The four end legs of a laser cutter's frame are upright square tubes, 80 x 80 with 4 mm walls and 390 mm long, and sheet-metal units are screwed to one face of each. We need the piece inside the leg that takes those M8 x 16 screws. They pass 2 mm of sheet and 9 mm holes in the leg's wall, on its centre line, 100, 225 and 350 mm above its lower end. At the front, two legs carry an 80 kg cabinet whose centre of mass lies 105 mm before the leg: about 390 N down and 165 N outward at each top screw, or 260 N outward while the cabinet's door is swung open to the front. Nobody can reach inside once the frame is welded, though both tube ends are open before that. 800 are needed a year.

The leg's 4 mm wall would hold only three turns of an M8 thread, so the thread needs a thicker piece behind it that can't turn or drop. One flat bar of S235 does this for all three screws and keeps them in line. It is sawn, drilled and tapped, then welded to the leg through both open ends.

- **Thickness, 8 mm:** this gives six turns of thread. The screw has 16 − 2 − 4 = 10 mm left after sheet and wall, or 9.2 mm with a lock washer under its head, so it uses the full thickness.
- **Width, 20 mm:** 6 mm of steel stays on each side of the thread.
- **Length, 380 mm:** it ends 5 mm inside each mouth of the 390 mm leg, where a torch reaches and the weld stays clear of the leg's own end joints.

The tapped holes lie 95 mm below, 30 mm above and 155 mm above the bar's middle, to match the leg.

The part in build123d (millimetres):

```python
"""Leg nut bar. Welded into an end leg from both its mouths, it takes the screws of the cabinet or the rear cover."""

from build123d import *

FRAME_TOP = 675
TUBE = 80
FRAME_LOW = FRAME_TOP - TUBE
LEG_HOLES = (305, 430, 555)
LEG_BAR = (20, 8, 380)
SILL_Z1 = 205
UP = (Align.CENTER, Align.CENTER, Align.MIN)
CUT = Mode.SUBTRACT


def at(x, y, z, way="+Z", across=None):
    """A place whose z axis points along way, and whose x axis along across."""
    unit = lambda word: tuple(float(word[0] + "1") * (a == word[1]) for a in "XYZ")
    return Location(Plane((x, y, z), x_dir=unit(across or ("+Y" if way[1] == "X" else "+X")), z_dir=unit(way)))


def on(homes, pattern):
    """A pattern of places, repeated on each home."""
    return [home * place for home in homes for place in pattern]


def disc(d, z0, z1, mode=Mode.ADD, places=(Pos(),)):
    with Locations(*on(places, [Pos(0, 0, z0)])):
        Cylinder(d / 2, z1 - z0, align=UP, mode=mode)


def drill(places, d, depth):
    disc(d, -depth, 0, CUT, places)


with BuildPart() as bar:
    Box(*LEG_BAR)
    drill([at(0, LEG_BAR[1] / 2, z - (SILL_Z1 + FRAME_LOW) / 2, "+Y") for z in LEG_HOLES], 8, LEG_BAR[1])

result = bar.part
```
